Four bearings deep inside the base of a rock breaker are greased by hand from one place on the outside of its 20 mm steel side wall, about 500 mm above the footing. Each line needs a G1/4 grease nipple with an 8 mm stud, pointing up, and straight below it a G1/4 hose end with a 12 mm stud and a 19 mm hexagon, pointing down; this part joins the two and holds them against the pull of the hoses and the push of a grease gun. The wall is free for 200 mm in width, stone dust and rain are constant, and 40 are needed a year.

Each line needs only a straight passage with a thread at both ends, so one bar with four through-threads does the whole job. It is cut from S355 plate, drilled and tapped in a jig, then welded to the wall and painted. Welding leaves no screws to shake loose.

The block is 140 mm long, 25 mm deep and 30 mm high. The two studs take 8 + 12 = 20 mm of that height, so they stay 10 mm apart. G1/4 is tapped right through, which lets one pass serve the nipple and the hose. The holes stand 34 mm apart, which leaves 12 mm between the corners of neighbouring hose hexagons. They lie in the middle of the depth, 12.5 mm from the wall; a hexagon's corner swings at 11 mm and so clears it. The 1.5 mm left over has no room for a weld bead under the block, so only its two 30 mm high ends are welded to the wall, with 5 mm fillets; the long joints above and below are closed with paintable sealant.

The part in build123d (millimetres):

```python
"""Grease block. The kingpins and the swing cylinders' base pins are greased from here."""

import math
from build123d import *

GREASE_BLOCK = (140, 25, 30)
GREASE_PITCH = 34
G_QUARTER = (13.2, 1.337, 11.8)
ON = (Align.CENTER, Align.CENTER, Align.MIN)


def chamfered(profile):
    """The points of a turned profile; a corner (r, z, c) is broken by c."""
    points = []
    for before, here, after in zip(profile[-1:] + profile[:-1], profile, profile[1:] + profile[:1]):
        for other in (before, after) if len(here) > 2 else (None,):
            share = here[2] / math.dist(here[:2], other[:2]) if other else 0
            points.append(tuple(h + (o - h) * share for h, o in zip(here[:2], other or here)))
    return points


def half_section(profile):
    with BuildSketch(Plane.XZ) as sketch:
        Polygon(*chamfered(profile), align=None)
    return sketch.sketch


METRIC_PITCH = {6: 1, 8: 1.25, 10: 1.5, 12: 1.75, 16: 2, 20: 2.5, 24: 3, 30: 3.5}
TAP_DRILL = {6: 5, 8: 6.8, 10: 8.5, 12: 10.2, 16: 14, 20: 17.5}


def drill(at, along, d, depth, flat=False):
    """A drilled hole; depth counts to the end of its full diameter."""
    return dict(at=tuple(at), along=tuple(along), d=d, depth=depth, flat=flat)


def tap(at, along, size, length, depth=None):
    """A tapped hole; size is a coarse metric one, or (major diameter, pitch, tap drill)."""
    major, pitch, core = size if isinstance(size, tuple) else (size, METRIC_PITCH[size], TAP_DRILL[size])
    return dict(drill(at, along, core, depth or length + 3 * pitch), tap=major, pitch=pitch, length=length)


def drilled(holes):
    """What the drills and taps take away."""
    solids = []
    for h in holes:
        r, depth = h["d"] / 2, h["depth"]
        mouth = [(h["tap"] / 2, -1), (h["tap"] / 2, h["length"]), (r, h["length"])] if "tap" in h else [(r, -1)]
        section = half_section([(0, -1), *mouth, (r, depth), (0, depth + (0 if h["flat"] else 0.6 * r))])
        solids.append(Plane(h["at"], z_dir=h["along"]).location * Solid.revolve(section.face(), 360, Axis.Z))
    return solids


GREASE_SPOTS = [((k - 1.5) * GREASE_PITCH, 0) for k in range(4)]
GREASE_BLOCK_HOLES = [tap((x, y, GREASE_BLOCK[2]), (0, 0, -1), G_QUARTER, GREASE_BLOCK[2] + 3) for x, y in GREASE_SPOTS]

with BuildPart() as block:
    Box(*GREASE_BLOCK, align=ON)
    add(drilled(GREASE_BLOCK_HOLES), mode=Mode.SUBTRACT)

result = block.part
```
